At the top of a desktop robot arm's base drive, a crossed roller bearing of 25 × 41 × 8 mm carries the whole arm, and this part must hold the bearing's outer ring down on the reducer. Take the drive's axis as z and its output face as z = 0: the ring lies from z = −2 to −10 and rests on a reducer spigot 40.97 mm across, which rises 1 mm from the reducer's face at z = −11. The output flange, 30 mm across, turns inside, and a wide saddle turns just above z = 0. Six M2.5 screws on a 50 mm circle run down through the reducer into the motor housing; the drive stands in a 57.1 mm bore. The arm tilts the bearing with up to 24 N m, indoors and dry. We need 200 a year.

The ring has to be squeezed, so the cap must never bottom on the reducer. I stop it at z = −10.8, 0.2 mm short of the reducer's face, and all the screw force then goes through the bearing ring. The 40.99 mm bore runs on past the ring onto the spigot, which centres the cap.

It is a round piece with close bores, so it is turned from 6061-T6 at 57 mm diameter, then drilled and anodised. The lip over the ring is 1.5 mm thick and reaches in 2.5 mm. Under 24 N m it sees 24,000 / (π × 19.25²) = 20.6 N/mm, which on a 1.25 mm lever bends it with about 69 MPa. The screws' preload adds more than that again. At 0.5 N m each screw pulls with about 0.5 / (0.2 × 0.0025) = 1,000 N, so the six press on the lip with 6,000 / (2π × 19.25) = 49.6 N/mm, which is another 165 MPa. Together that is 234 MPa, and 6061-T6 yields at 276. The usual 0.7 N m would make it 300 MPa, so the screws are tightened to 0.5 N m and no more. Its 36 mm opening clears the flange by 3 mm all round.

The most loaded screw takes 4 × 24 / (6 × 0.05) = 320 N. The screw heads sink into seats 2.7 mm deep, and the top face stays at z = −0.5, so the saddle passes over both.

CAD program (build123d, mm):

```python
"""Arm bearing cap."""

import cmath
import math
from types import SimpleNamespace
from build123d import *

CLAMP_GAP = 0.2  # cap and flange stop short of the reducer, so that their screws squeeze the rings of the crossed roller bearing


def drive_size(**s):
    """One size of joint drive. Its stations are depths below the output face."""
    s = SimpleNamespace(**s)
    s.race_end = 10
    s.gear_face = s.race_end + 1
    s.cap_end = s.gear_face - CLAMP_GAP
    s.gear_end = s.race_end + s.gear
    s.stack_from = s.gear_end + 4.5
    s.wall = s.stack_from + s.stack + 4.5
    s.pockets = s.wall - 1.5
    s.board = s.wall + 5.5
    s.vent = s.board - 1.5
    s.end = s.board + 7.5
    s.half = (s.end + s.cover + 0.5) / 2
    s.recess = s.stator + 0.5
    circle = lambda d, angles: [(d / 2 * math.cos(math.radians(a)), d / 2 * math.sin(math.radians(a))) for a in angles]
    s.ties, s.outs, s.dowels = circle(s.tie, (30, 150, 210, 330, 90, 270)), circle(s.out, range(0, 360, 60)), circle(s.out, (30, 150, 270))
    s.ring_pins, s.cone_ties, s.cone_key = circle(s.tie, (60, 180, 300, 0, 120, 240)), circle(s.tie, range(60, 360, 60)), circle(s.tie, (255,))
    return s


LARGE = drive_size(name="Arm", od=57, bore=25, race=41, gear=17, ratio=100, efficiency=0.75, stator=43, stack=16, gap=26.5, hub=19, torque=0.37, amps=6, overload=1.5, tie=50, tie_l=30, rear=6, out=19, out_d=3, dowel=3, pilot=10, cover=4.5, foot=37, foot_t=8, foot_w=42, foot_screws=15.5, key_pin=4, foot_pins=9.5, ports=(0, -60), vents=())
TIE_SEAT = 3.2
Z = Vector(0, 0, 1)
CUT = Mode.SUBTRACT
CLEAR = {1.6: 1.8, 2: 2.2, 2.5: 2.7, 3: 3.2, 4: 4.3, 5: 5.5}
HEAD = {1.6: 3, 2: 3.8, 2.5: 4.5, 3: 5.5, 4: 7, 5: 8.5}


def wrapped(circles):
    """A face wrapped anticlockwise round circles (u, v, radius); a negative radius is a hollow."""
    normals = []
    for a, b in zip(circles, [*circles[1:], circles[0]]):
        step = complex(b[0] - a[0], b[1] - a[1])
        normals.append(cmath.phase(step) - math.acos((a[2] - b[2]) / abs(step)))
    runs = []
    for (u, v, r), start, end in zip(circles, [normals[-1], *normals], normals):
        turn = (end - start) % math.tau if r > 0 else -((start - end) % math.tau)
        runs.append([Vector(u + r * math.cos(start + turn * k), v + r * math.sin(start + turn * k)) for k in ((0, 0.5, 1) if r else (0,))])
    return joined(runs)


def joined(runs):
    edges = []
    for run, following in zip(runs, [*runs[1:], runs[0]]):
        if len(run) == 3:
            edges.append(Edge.make_three_point_arc(*run))
        if (run[-1] - following[0]).length > 1e-6:
            edges.append(Edge.make_line(run[-1], following[0]))
    return Face(Wire(edges))


def disc(d, u=0, v=0):
    return Face(Wire.make_circle(d / 2, Plane((u, v, 0))))


def on(axis, face, at):
    """The sketch on the plane across that axis: (y, z) across X, (x, z) across Y, (x, y) across Z."""
    return Pos(axis * at) * ((Plane.YZ if axis.X else Plane.XZ if axis.Y else Plane.XY) * face)


def slab(axis, faces, start, end, mode=Mode.ADD):
    """Extrudes one sketch or several along the axis, from start to end."""
    extrude([on(axis, face, start) for face in (faces if isinstance(faces, list) else [faces])], amount=end - start, dir=axis, mode=mode)


def turned(profile, mode=Mode.ADD, at=(0, 0)):
    """Revolves the corners (diameter, z) or (diameter, z, chamfer) about Z."""
    points = []
    for before, here, after in zip([profile[-1], *profile], profile, [*profile[1:], profile[0]]):
        p = Vector(here[0] / 2, 0, here[1])
        points += [p + (Vector(q[0] / 2, 0, q[1]) - p).normalized() * here[2] for q in (before, after)] if len(here) > 2 else [p]
    revolve(Face(Wire.make_polygon([p + Vector(*at) for p in points])), Axis(Vector(*at), Z), mode=mode)


def spots(way, points, face):
    """Planes at the points (u, v) of the face across that way, each looking along it."""
    place = (lambda u, v: (face, u, v)) if way.X else (lambda u, v: (u, face, v)) if way.Y else (lambda u, v: (u, v, face))
    return [Plane(place(*p), z_dir=way) for p in points]


def drilled(way, points, face, d, depth, mode=CUT):
    with Locations(*spots(way, points, face)):
        Cylinder(d / 2, depth, align=(Align.CENTER, Align.CENTER, Align.MIN), mode=mode)


def counterbored(way, points, face, d, seat, depth):
    drilled(way, points, face, HEAD[d] + 0.4, seat)
    drilled(way, points, face, CLEAR[d], depth)


def foot_outline(s):
    return wrapped([(0, 0, s.od / 2), (s.foot - 2, 2 - s.foot_w / 2, 2), (s.foot - 2, s.foot_w / 2 - 2, 2)])


def foot_screws(s):
    return [(s.foot - 4, side * s.foot_screws) for side in (-1, 1)]


def foot_pins(s):
    return [(s.foot - 4, side * s.foot_pins) for side in (-1, 1)]


s = LARGE
footed = False

with BuildPart() as cap:
    slab(Z, foot_outline(s) if footed else disc(s.od), -s.cap_end, -0.5)
    turned([(0, 0), (s.race - 5, 0), (s.race - 5, -2), (s.race - 0.01, -2), (s.race - 0.01, 0.3 - s.cap_end), (s.race + 0.59, -s.cap_end), (0, -s.cap_end)], CUT)
    counterbored(-Z, s.ties, 0, 2.5, TIE_SEAT, s.cap_end)
    if footed:
        counterbored(-Z, foot_screws(s), 0, 3, s.cap_end - 5, s.cap_end)
        drilled(-Z, foot_pins(s), 0, s.key_pin, s.cap_end)
        drilled(-Z, s.ring_pins[:3], 0, s.dowel, s.cap_end)

result = cap.part
```
